Datum: lower end, z up along the axis; mm.
- Purpose: the fastest compound gear of a servo. It takes 0.11 N·m from a wheel mounted on it and drives the next gear.
- Runs on a standing, hardened pin of 2.37 at up to 5,330 rpm, greased.
- Mounted wheel: 14.7 across, z 0 to 1.2. It must not slip.
- Driven wheel: 51 teeth, module 0.3, 20°, profile shift −0.55, axis 9.45 away, face from z 1.6 to 3.0. Ratio 51:12, tooth force about 60 N.
- A bush flange lies under it at z 0. A slower gear on the same pin rests on it at z 3.4.
- Bores under 3 cannot be ground here, and the finest hob is module 0.3.
- 5,000 a year, in a sealed case.

Speed matters more here than force, so the bore is 2.41, with 0.04 of play on the pin. The play is generous because the thin end of the pinion closes slightly when the wheel is pressed on.

Twelve teeth of module 0.3 need an outward shift to escape undercut. At 0.55 their tips become pointed, so they are turned back by 0.03 to a diameter of 4.47. The root circle is 3.18, which leaves a wall of 0.38 round the bore.

The lower 1.2 is turned down to 3.9. The tooth stumps left there key the wheel, and the shoulder above them seats it. The full teeth are 2.2 long and cover the mate's face on both sides. The steel is 16MnCr5: turned, reamed, hobbed and case-hardened, with the end faces ground because both rub on neighbours.

CAD program (FreeCAD, mm):

```python
"""First pinion."""

import math
import FreeCAD as App
import Part
from FreeCAD import Vector

LEAD_IN, EDGE = 0.3, 0.15  # chamfers of seats, and of small bores and pin ends


class Gear:
    def __init__(self, module, teeth, shift, face, cut=0):  # cut: pointed tips are turned back by so much of a module
        self.module, self.teeth, self.shift, self.face, self.cut = module, teeth, shift, face, cut


FIRST_WHEEL = Gear(0.3, 48, -0.55, 1.2)
FIRST_PINION = Gear(0.3, 12, 0.55, 2.2, 0.1)
PRESSURE_ANGLE, THINNING = 20, 0.01  # each tooth is thinned for backlash


class Stub:  # a pinion's teeth, turned down to d, key it in its wheel's broached bore
    def __init__(self, d, bore, length):
        self.d, self.bore, self.length = d, bore, length


FIRST_STUB = Stub(3.9, 3.4, FIRST_WHEEL.face)
CLOSE_PLAY, RUN_PLAY = 0.02, 0.04  # of the third gear and the bushes, which set the backlash; of the faster gears, whose thin stubs close in their wheels
CENTRE_BORE = 2.39
CENTRE_PIN_D = CENTRE_BORE - CLOSE_PLAY
FIRST_BORE = CENTRE_PIN_D + RUN_PLAY
ORIGIN, AXIS = Vector(0, 0, 0), Vector(0, 0, 1)


def tip_d(gear):
    return gear.module * (gear.teeth + 2 + 2 * gear.shift - 2 * gear.cut)


def tooth_point(gear, radius):
    """The point of a tooth's involute flank at that radius; the tooth stands on +X."""
    pressure, pitch_d = math.radians(PRESSURE_ANGLE), gear.module * gear.teeth
    there = math.acos(min(pitch_d / 2 * math.cos(pressure) / radius, 1))
    thickness = gear.module * (math.pi / 2 + 2 * gear.shift * math.tan(pressure)) - THINNING
    angle = thickness / pitch_d + math.tan(pressure) - pressure - math.tan(there) + there
    return Vector(radius * math.cos(angle), radius * math.sin(angle), 0)


def spline(points):
    curve = Part.BSplineCurve()
    curve.interpolate(points)
    return curve.toShape()


def gear_outline(gear):
    root, tip = gear.module * (gear.teeth / 2 + gear.shift - 1.25), tip_d(gear) / 2
    base = gear.module * gear.teeth / 2 * math.cos(math.radians(PRESSURE_ANGLE))
    flank = [tooth_point(gear, base + (tip - base) * share) for share in (0, 0.15, 0.5, 1)]
    foot = tooth_point(gear, root)
    other_flank = [Vector(p.x, -p.y, 0) for p in flank]
    other_foot = Vector(foot.x, -foot.y, 0)

    # one tooth and the gap after it
    pitch = 2 * math.pi / gear.teeth
    gap_middle = Vector(root * math.cos(pitch / 2), root * math.sin(pitch / 2), 0)
    next_foot = App.Rotation(AXIS, 360 / gear.teeth).multVec(other_foot)
    tooth = [
        Part.LineSegment(other_foot, other_flank[0]).toShape(),
        spline(other_flank),
        Part.Arc(other_flank[-1], Vector(tip, 0, 0), flank[-1]).toShape(),
        spline(flank),
        Part.LineSegment(flank[0], foot).toShape(),
        Part.Arc(foot, gap_middle, next_foot).toShape(),
    ]
    edges = [edge.rotated(ORIGIN, AXIS, i * 360 / gear.teeth) for i in range(gear.teeth) for edge in tooth]
    return Part.Face(Part.Wire(edges))


pinion = FIRST_PINION
stub = FIRST_STUB
bore = FIRST_BORE

length, stub_r, tip_r = pinion.face + stub.length, stub.d / 2, tip_d(pinion) / 2 + EDGE
part = gear_outline(pinion).extrude(Vector(0, 0, length))

profile = [(stub_r - LEAD_IN, 0), (tip_r, 0), (tip_r, stub.length), (stub_r, stub.length), (stub_r, LEAD_IN)]
turning = Part.Face(Part.makePolygon([Vector(x, 0, z) for x, z in profile + profile[:1]]))
turning.rotate(ORIGIN, AXIS, 180 / pinion.teeth)  # the seam falls in a gap, not across a tooth
part = part.cut(turning.revolve(ORIGIN, AXIS, 360))

part = part.cut([
    Part.makeCylinder(bore / 2, length),
    Part.makeCone(bore / 2 + EDGE, bore / 2, EDGE),
    Part.makeCone(bore / 2, bore / 2 + EDGE, EDGE, Vector(0, 0, length - EDGE)),
])

result = part
Part.show(result)
```
